This cross plate carries a vertical lift's screw bearing, rod feet and motor. Zero is the screw's axis; x right, y rearward.

- Rods: 8 mm, ends tapped M4, at y ±25.
- Bearing 10 x 19 x 7; retainer 38 x 4, three M3 on a 26 circle.
- Motor on top at (-49, -25): pilot 22 x 2.5, shaft 6.35, four M3 on a 27.5 square, sliding 3 mm along x.
- Back wall at y 43: 4 mm pins at x 1.5 and -55.5, M4 at -68.5 and -23.5.
- Side wall at x 29: M4 at y -45 and 21.
- Tensioner: M3 at x -77.5, y -47, -40.5, -9.4, -2.9.
- Stop screws: M4 at (-13.5, 22), (13.5, -22).

From below, a key reaches three screws on a 28 circle, one at the left. A 20.3 mm ribbon passes along the side wall, its middle at y -23, in a sleeve that stands 5.5 mm off the wall; a 3.5 mm motor lead passes at the rear left. Overruns load the bearing with 750 N. 200 yearly.

Bearing and rods must stand parallel and in place, so their seats and the edges that locate the plate are cut in one set-up. I mill the plate from 12.7 mm 6061-T6.

The bearing drops in from above onto a shoulder 1.7 mm thick with a 17 mm bore. At 750 N the shoulder's shear is 750 / (π x 19 x 1.7) = 7.4 MPa. The retainer's recess is 4.6 deep for a 4 mm ring, because the bearing stands 0.6 proud: the ring clamps the bearing and lies flush with the plate.

Each rod stands in a seat 3 mm deep, and its screw is sunk from below, with 4.2 mm of plate between.

The motor's pilot, shaft and screws all get slots with 3 mm of slide. The ribbon has an edge notch of 40 x 6.5. The motor lead has an open corner notch of 33 x 8, so it can be laid in from the side with its plug on. Three 4.5 mm holes let the key through.

The model, in build123d:

```python
"""Bulkhead. Zero is where the lines of its left and back edges meet, on the underside; the screw's axis is at x 83.5, y -43."""

import math
from build123d import *

UP = (0, 0, 1)
DOWN = (0, 0, -1)
RIGHT = (1, 0, 0)
BACK = (0, 1, 0)
FRAME_D = 100
PLATE_T = 12.7
CORNER = 3.2
CORNERS = ((-1, -1), (-1, 1), (1, 1), (1, -1))
LEAD_IN = 0.4
RIB_X = 112.5
CUTTER_R = 3.2
BULKHEAD_Z = 101.6
BULKHEAD_TOP = BULKHEAD_Z + PLATE_T
WIREWAY_Y, WIREWAY_W, WIREWAY_DEPTH = -58, 40, 6.5
PAIR_NOTCH_W, PAIR_NOTCH_L = 8, 33  # the motor pair is laid into the bulkhead's rear left corner from the side
BULKHEAD_SCREWS_X, BULKHEAD_SCREWS_Y = (15, 60), (-88, -22)
BULKHEAD_DOWELS_X = (85, 28)
DOWEL_D = 4
DOWEL_L = 12
DOWEL_PROUD = 4.5
DOWEL_ROOM = 1.5
DOWEL_SEAT_D = DOWEL_D - 0.02  # a press fit in aluminium
DOWEL_SEAT = DOWEL_L - DOWEL_PROUD + DOWEL_ROOM
FRAME_THREAD = 12
STOP_THREAD = 8
M3_THREAD = 7
LIFT_X, LIFT_Y = 83.5, -43
STOP_SCREWS = [(LIFT_X + 13.5 * side, LIFT_Y - 22 * side) for side in (-1, 1)]  # their heads are the lift's last stop downward
ROD_D, ROD_OFFSET = 8, 25
ROD_SEAT = 3
ROD_SCREW_RECESS = 5.5
RODS = ((LIFT_X, LIFT_Y - ROD_OFFSET), (LIFT_X, LIFT_Y + ROD_OFFSET))
BEARING_D = 19
BEARING_W = 7
SHOULDER_BORE, BEARING_PROUD = 17, 0.6  # the outer ring stands proud of the recess by more than all tolerances
RETAINER_D, RETAINER_T, RETAINER_CIRCLE = 38, 4, 26  # flush with the bulkhead
RETAINER_RECESS_D, RETAINER_RECESS = RETAINER_D + 0.6, RETAINER_T + BEARING_PROUD
NUT_KEY_HOLE = 4.5
SHOULDER_Z = BULKHEAD_TOP - RETAINER_T
BEARING_Z = SHOULDER_Z - BEARING_W
BEARING_SEAT = BULKHEAD_TOP - BEARING_Z
NUT_CIRCLE = 28
BELT_PITCH = 2
BELT_TEETH = 130
PULLEY_TEETH = 75
CENTRES, BELT_ANGLE = (BELT_TEETH - PULLEY_TEETH) * BELT_PITCH / 2, 27
MOTOR_X = LIFT_X - CENTRES * math.cos(math.radians(BELT_ANGLE))
MOTOR_Y = LIFT_Y - CENTRES * math.sin(math.radians(BELT_ANGLE))
MOTOR_D = 52
PILOT_D = 22
PILOT_H = 2.5
MOTOR_SLIDE = 3
PILOT_RECESS_W, PILOT_RECESS = PILOT_D + 0.5, PILOT_H + 0.5
MOTOR_SQUARE, SHAFT_SLOT_W = 27.5, 10
MOTOR_HOLES = [(x * MOTOR_SQUARE / 2, y * MOTOR_SQUARE / 2) for x, y in CORNERS]
STRAP_T = 0.8
LUG_D = 5
LUG_OFFSET = MOTOR_D / 2 + STRAP_T + LUG_D / 2
STRAP_SIDES = (-1, 1)
TENSION_POST_X = 6
TENSION_EYE_Y = FRAME_D + MOTOR_Y - LUG_OFFSET
TENSION_POST_HOLES = [(0, 10), (0, 16.5)]
PITCH = {3: 0.5, 4: 0.7, 12: 1.75}
CLEAR = {3: 3.4, 4: 4.5}
RECESS_D = 8
BELOW = (Align.CENTER, Align.CENTER, Align.MAX)


def seats(points, outward):
    """Places on a face, with z along its outward normal."""
    return [Plane(origin=point, z_dir=outward).location for point in points]


def level(pattern, z, outward=UP, x=0, y=0):
    """A pattern of (x, y) about a centre, on a level face."""
    return seats([(x + u, y + v, z) for u, v in pattern], outward)


def ring_of(circle, count, start):
    return [(circle / 2 * math.cos(a), circle / 2 * math.sin(a)) for a in (math.radians(start + k * 360 / count) for k in range(count))]


def bore(places, d, depth):
    """Through or flat-bottomed holes; a through thread is one at its major diameter."""
    with Locations(*places):
        Cylinder(d / 2, depth, align=BELOW, mode=Mode.SUBTRACT)


def drill(places, d, depth):
    """Blind holes that end in a 118 degree point."""
    bore(places, d, depth)
    with Locations(*[place * Pos(0, 0, -depth) for place in places]):
        Cone(0, d / 2, d / 2 / math.tan(math.radians(59)), align=BELOW, mode=Mode.SUBTRACT)


def tap(places, d, depth):
    """Blind threads, drilled three pitches deeper."""
    bore(places, d, depth)
    drill(places, d - PITCH[d], depth + 3 * PITCH[d])


def lead_in(places, d, size=LEAD_IN):
    with Locations(*places):
        Cone(d / 2, d / 2 + size, size, align=BELOW, mode=Mode.SUBTRACT)


LIFT_AXIS = [(LIFT_X, LIFT_Y)]
NUT_HOLES, RETAINER_HOLES = ring_of(NUT_CIRCLE, 3, 60), ring_of(RETAINER_CIRCLE, 3, 0)
TENSION_POST_SCREWS = [(TENSION_POST_X, MOTOR_Y + side * (LUG_OFFSET + TENSION_EYE_Y - y)) for side in STRAP_SIDES for _, y in TENSION_POST_HOLES]

with BuildPart() as bulkhead:
    with BuildSketch() as outline:
        Rectangle(RIB_X, FRAME_D, align=(Align.MIN, Align.MAX))
        chamfer(outline.vertices().group_by(Axis.Y)[0].sort_by(Axis.X)[0], CORNER)
        with Locations((RIB_X, WIREWAY_Y)):
            RectangleRounded(2 * WIREWAY_DEPTH, WIREWAY_W, CUTTER_R, mode=Mode.SUBTRACT)
        RectangleRounded(2 * PAIR_NOTCH_W, 2 * PAIR_NOTCH_L, CUTTER_R, mode=Mode.SUBTRACT)
        with Locations((MOTOR_X, MOTOR_Y)):  # the motor slides in slots to tension the belt
            SlotCenterToCenter(MOTOR_SLIDE, SHAFT_SLOT_W, mode=Mode.SUBTRACT)
            with Locations(*MOTOR_HOLES):
                SlotCenterToCenter(MOTOR_SLIDE, CLEAR[3], mode=Mode.SUBTRACT)
    extrude(amount=PLATE_T)
    with BuildSketch(Plane(origin=(MOTOR_X, MOTOR_Y, PLATE_T))):
        SlotCenterToCenter(MOTOR_SLIDE, PILOT_RECESS_W)
    extrude(amount=-PILOT_RECESS, mode=Mode.SUBTRACT)
    bore(level(LIFT_AXIS, PLATE_T), SHOULDER_BORE, PLATE_T)
    bore(level(LIFT_AXIS, PLATE_T), BEARING_D, BEARING_SEAT)  # H7
    bore(level(LIFT_AXIS, PLATE_T), RETAINER_RECESS_D, RETAINER_RECESS)
    lead_in(level(LIFT_AXIS, PLATE_T - RETAINER_RECESS), BEARING_D)
    bore(level(RETAINER_HOLES, PLATE_T, UP, LIFT_X, LIFT_Y), 3, PLATE_T)
    bore(level(NUT_HOLES, PLATE_T, UP, LIFT_X, LIFT_Y), NUT_KEY_HOLE, PLATE_T)
    bore(level(RODS, PLATE_T), CLEAR[4], PLATE_T)
    bore(level(RODS, 0, DOWN), RECESS_D, ROD_SCREW_RECESS)
    bore(level(RODS, PLATE_T), ROD_D, ROD_SEAT)  # H7
    lead_in(level(RODS, PLATE_T), ROD_D)
    tap(level(TENSION_POST_SCREWS, PLATE_T), 3, M3_THREAD)
    tap(level(STOP_SCREWS, PLATE_T), 4, STOP_THREAD)
    tap(seats([(x, 0, PLATE_T / 2) for x in BULKHEAD_SCREWS_X], BACK), 4, FRAME_THREAD)
    tap(seats([(RIB_X, y, PLATE_T / 2) for y in BULKHEAD_SCREWS_Y], RIGHT), 4, FRAME_THREAD)
    drill(seats([(x, 0, PLATE_T / 2) for x in BULKHEAD_DOWELS_X], BACK), DOWEL_SEAT_D, DOWEL_SEAT)

result = bulkhead.part
```
